Six of these hold the rain cover of a drone to its base plate, and the cover comes off for every inspection. The cover's 2 mm plastic skirt leans inward by 3° as it rises. Taking the skirt's inner face as datum, its 3.4 mm screw hole lies 6 mm above the plate, square to the skirt. The plate is 3 mm thick and has two 3.4 mm holes, 12 mm apart along the skirt and 6 mm inward of that datum, measured at the height of the skirt's hole. The cover weighs about 0.6 kg and sees 3.5 g at full thrust without payload, so each point carries a few newtons, plus the pull of a hand lifting one edge. With 100 drones a year, 600 are needed.

Repeated removal decides the material: screw threads in plastic would wear, so this is a small block milled from 6061 aluminium.

It is 20 mm long, 12 mm deep and 12 mm high. The outer face leans by the skirt's 3°, so the thin cover lies flat on it and is not bent when the screw is tightened. An M3 thread runs square to that face at mid-height, 6 mm above the plate.

Two upright M3 threads, 12 mm apart, take screws from under the plate. Two screws stop the block from turning when the cover's screw is driven. The cover's thread passes midway between them, with 3 mm of metal on each side. All three holes run right through, so none needs a controlled depth. The loads are far below what M3 threads carry; handling sets the size.

The part in CadQuery (millimetres):

```python
"""Canopy block. The origin is where the canopy's screw enters."""

import math
import cadquery as cq

CANOPY_DRAFT = 3
BLOCK = (20, 12, 12)
BLOCK_PITCH = 12


def tan(angle):
    return math.tan(math.radians(angle))


BLOCK_HOLES = [(s * BLOCK_PITCH / 2, BLOCK[1] / 2) for s in (-1, 1)]

length, deep, high = BLOCK
lean = high / 2 * tan(CANOPY_DRAFT)

piece = (
    cq.Workplane("YZ")
    .polyline([(-lean, -high / 2), (deep, -high / 2), (deep, high / 2), (lean, high / 2)])
    .close()
    .extrude(length / 2, both=True)
)

canopy_face = cq.Plane(origin=(0, 0, 0), xDir=(1, 0, 0), normal=(0, -1, tan(CANOPY_DRAFT)))
canopy_hole = cq.Workplane(canopy_face).workplane(offset=1).circle(3 / 2).extrude(-(2 * deep + 1))
block_holes = cq.Workplane("XY").pushPoints(BLOCK_HOLES).circle(3 / 2).extrude(high, both=True)

result = piece.cut(canopy_hole).cut(block_holes)
```
